- Two of these carry the pivot pin of a safety pawl on a lifting carriage. 48 a year.
- Datum: the pin's axis, a 25 mm pin that lies level and parallel to the column's face.
- The pawl is 24 mm thick and swings between the pair.
- The part stands on a steel plate whose top is 85 mm below the pin. The usable strip runs from 30 mm behind the axis to 10 mm in front of it, toward the column.
- In normal use the ropes pull the pin up with 7.2 kN. They pull 20 mm behind its axis, so the pawl's heel bears on a stop 60 mm below the pin, and the pin is also pressed toward the column with about 2.4 kN.
- When the pawl catches the carriage, the pin is pushed up with 7.3 kN and away from the column with 4.5 kN, both as static values for the pair. The carriage may drop up to 20 mm first, so expect a shock of several times that.

The catch rules the shape, because its sideways push acts 85 mm above the foot and is nearly twice that of normal use. I use the whole 40 mm strip for the foot and make the lug 20 mm thick. Half the load then bends and pulls the foot to about 47 MPa, against about 17 in normal use. S355 yields at 345, so there is room for a shock of about seven times. That holds only if the weld is as strong as the foot, so the foot must be bevelled and welded through its full thickness. Fillets of 5 mm throat along its two sides would be loaded to about 95 MPa, which halves the room, and the strip leaves no ledge for a fillet at the end toward the column. The real shock is unknown and needs a drop test.

From the foot the sides run up to a round eye of 23 mm radius. Around the 25 mm bore that leaves 10.5 mm of steel each side, which the upward pull loads to about 9 MPa.

The profile is laser-cut, with the bore left at 23 mm. The two lugs are welded on 26 mm apart, which gives the pawl 2 mm of play, and the bores are opened out and reamed to 25 mm in line afterwards. Reamed singly, they would not stay in line through the welding.

The model, in build123d:

```python
"""Pawl lug, lying flat, with its bore finished: the pin's axis is z, y points up and x toward the column."""

from build123d import *

PIN_D = 25
BOOM_Z = 2205
SADDLE_H = 650
SADDLE_Y = -220
SADDLE_TOP = BOOM_Z + SADDLE_H / 2
YOKE_THROAT = -180
PAWL_Y = -190
PAWL_Z = 2615
PAWL_LUG_T = 20
PAWL_BOSS_R = 23


def pierce(d, points):
    """Round holes in the open sketch."""
    with Locations(*points):
        Circle(d / 2, mode=Mode.SUBTRACT)


foot = SADDLE_TOP - PAWL_Z
with BuildPart() as lug:
    with BuildSketch():
        Circle(PAWL_BOSS_R)
        Polygon((SADDLE_Y - PAWL_Y, foot), (YOKE_THROAT - PAWL_Y, foot), (PAWL_BOSS_R, 0), (-PAWL_BOSS_R, 0), align=None)
        pierce(PIN_D, [(0, 0)])
    extrude(amount=PAWL_LUG_T)

result = lug.part
```
